- Job: hang a spray nozzle's tube under a drone's motor pod and feed it with liquid.
- Datum: the centre of the pod's seat face; z runs down the tube's axis, negative below the seat.
- Pod: four M3 threads on a 24 mm circle, the nearest two 45° to either side of the hose fitting, and a centring bore 8 mm in diameter and 3 mm deep. Electronics sit behind the seat, so no liquid may get there.
- Hose: a barbed M5 fitting enters from the side at z = -48, sealed by an 8 mm washer.
- Nozzle tube: M12 x 1, 6 mm bore, its upper end at z = -56. It needs 12 mm of thread and a washer of 10.8 mm diameter, 2 mm thick when squeezed.
- Pressure up to 4 bar; crop chemicals; knocks from plants.
- 1,000 a year.

Everything but the side port and the screw holes lies on one axis, so the mount is turned from 6061-T6 bar and anodised. A moulded part would need a tool for only 1,000 pieces a year.

The flange is 31 mm across and 5 mm thick, just enough for screw heads on the 24 mm circle. A 7.9 mm spigot centres it. Below, the body is 17 mm in diameter, which lets the heads pass beside it and leaves 2.5 mm of wall round the M12 thread, tapering to 1.5 mm over the last 3 mm at the mouth. At 4 bar the stress there is below 2 MPa, so knocks and thread depth set the wall.

The liquid's way is bored from below and stops at z = -43, just above the port. The rest stays solid metal, and no leak path leads to the electronics.

The port has a 9 mm spot face, because a flat washer can't seal on a round body. The body ends at z = -68, which gives the tube its 12 mm of thread.

CAD program (CadQuery, mm):

```python
"""Nozzle mount."""

import cadquery as cq

CLEAR = {2.5: 2.9, 3: 3.4, 4: 4.5}
LEAD_IN = 0.5
NOZZLE_PCD = 24
NOZZLE_PILOT = (8, 3)
SPOUT_D = 17
SPOUT_L = 68
SPOUT_PORT_Z = -48
SPOUT_WAY = 5
SPOUT_FLANGE, SPOUT_SPIGOT = (31, 5), (NOZZLE_PILOT[0] - 0.1, 2)
PORT_THREAD = 5
PORT_FACE_D = 9
PORT_FACE_X = -7
DROP_D = 12
DROP_THREAD = 12
DROP_SEAL = 2

SPOUT_OUTSIDE = [(SPOUT_SPIGOT[0] / 2 - LEAD_IN, SPOUT_SPIGOT[1]), (SPOUT_SPIGOT[0] / 2, SPOUT_SPIGOT[1] - LEAD_IN), (SPOUT_SPIGOT[0] / 2, 0), (SPOUT_FLANGE[0] / 2, 0),
                 (SPOUT_FLANGE[0] / 2, -SPOUT_FLANGE[1]), (SPOUT_D / 2 + LEAD_IN, -SPOUT_FLANGE[1]), (SPOUT_D / 2, -SPOUT_FLANGE[1] - LEAD_IN), (SPOUT_D / 2, 3 - SPOUT_L), (SPOUT_D / 2 - 1, -SPOUT_L)]

mount = (
    cq.Workplane("XZ")
    .polyline([(0, SPOUT_SPIGOT[1]), *SPOUT_OUTSIDE, (0, -SPOUT_L)])
    .close()
    .revolve(360, (0, 0, 0), (0, 1, 0))
)
nozzle_holes = (
    cq.Workplane("XY")
    .polarArray(NOZZLE_PCD / 2, 45, 360, 4)
    .circle(CLEAR[3] / 2)
    .extrude(-SPOUT_FLANGE[1])
)
mouth = cq.Workplane("XY", origin=(0, 0, -SPOUT_L))
port = cq.Workplane("YZ", origin=(PORT_FACE_X, 0, SPOUT_PORT_Z))

result = (
    mount.cut(nozzle_holes)
    .cut(mouth.circle(DROP_D / 2).extrude(DROP_THREAD + 0.5))
    .cut(mouth.circle((DROP_D - 1) / 2).extrude(DROP_THREAD + DROP_SEAL))
    .cut(mouth.circle(SPOUT_WAY / 2).extrude(SPOUT_L + SPOUT_PORT_Z + 5))
    .cut(port.circle(PORT_FACE_D / 2).extrude(-2))
    .cut(port.circle(PORT_THREAD / 2).extrude(-PORT_FACE_X))
)
```
